People watch the glow in our plasma cleaner through a window in its door. The coil behind it works near 10 MHz, and that field has to stay inside. We need a screen for the window that still lets the user see.

The door's front face is the datum. The screen lies in a round recess of 66.5 diameter with its outer face level with the datum. A soft plastic ring of 52 bore supports it from 0.5 behind. A flat metal ring, 50 inside and 84 outside, presses on it from the front; this ring is earthed through the door and has to earth the screen. Ring and door are black anodised aluminium. The clear view is 50 across.

No opening may be wider than the 4 mm slots in the rear wall. The screen carries no load beyond the light clamping at its rim, and stands in dry room air. Yearly need: 300.

Keeping 10 MHz in while letting light out calls for a perforated metal sheet: holes of a few millimetres are tiny beside a 30 m wavelength. The screen is a flat disc of 0.5 mm stainless steel 304, perforated and cut out by laser in one go. Left bare, it can touch the ring metal to metal, and it needs no paint against rust. As ring and door are now specified it has no sure earth, though: both are anodised, and that layer insulates. The designers of ring and door are therefore asked to keep it off the ring's whole back and off the door's face under it, from 66.5 to 84 across. Screen, ring and door then meet bare.

The 121 holes are 3 mm across, under the 4 mm limit, in a triangular pattern at 4 mm pitch. That leaves webs of 1 mm and opens 7.07 / 13.86 = 51% of the pattern to the eye.

All holes lie inside the 50 view. Outside it the rim is solid, and the clamping ring faces a band 8 wide all the way round for the earth contact. How well it touches under vacuum is to be tested. The disc is 66.1 across, which leaves 0.2 on each side in the recess.

The model, in CadQuery:

```python
"""Window screen. Its inner face is z = 0; its outer face, at z = 0.5, lies level with the door's front."""

from math import hypot, radians, sin
import cadquery as cq

CUT_PLAY = 0.2  # all round the screen in its recess
APERTURE = 50
WINDOW_RECESS_D = 66.5
SCREEN_T = 0.5
SCREEN_HOLE = 3
SCREEN_PITCH = 4

grid = [(SCREEN_PITCH * (i + j / 2), SCREEN_PITCH * j * sin(radians(60))) for i in range(-9, 10) for j in range(-7, 8)]
screen = (
    cq.Workplane("XY")
    .circle(WINDOW_RECESS_D / 2 - CUT_PLAY)
    .pushPoints([p for p in grid if hypot(*p) < (APERTURE - SCREEN_HOLE) / 2])
    .circle(SCREEN_HOLE / 2)
    .extrude(SCREEN_T)
)

result = screen
```
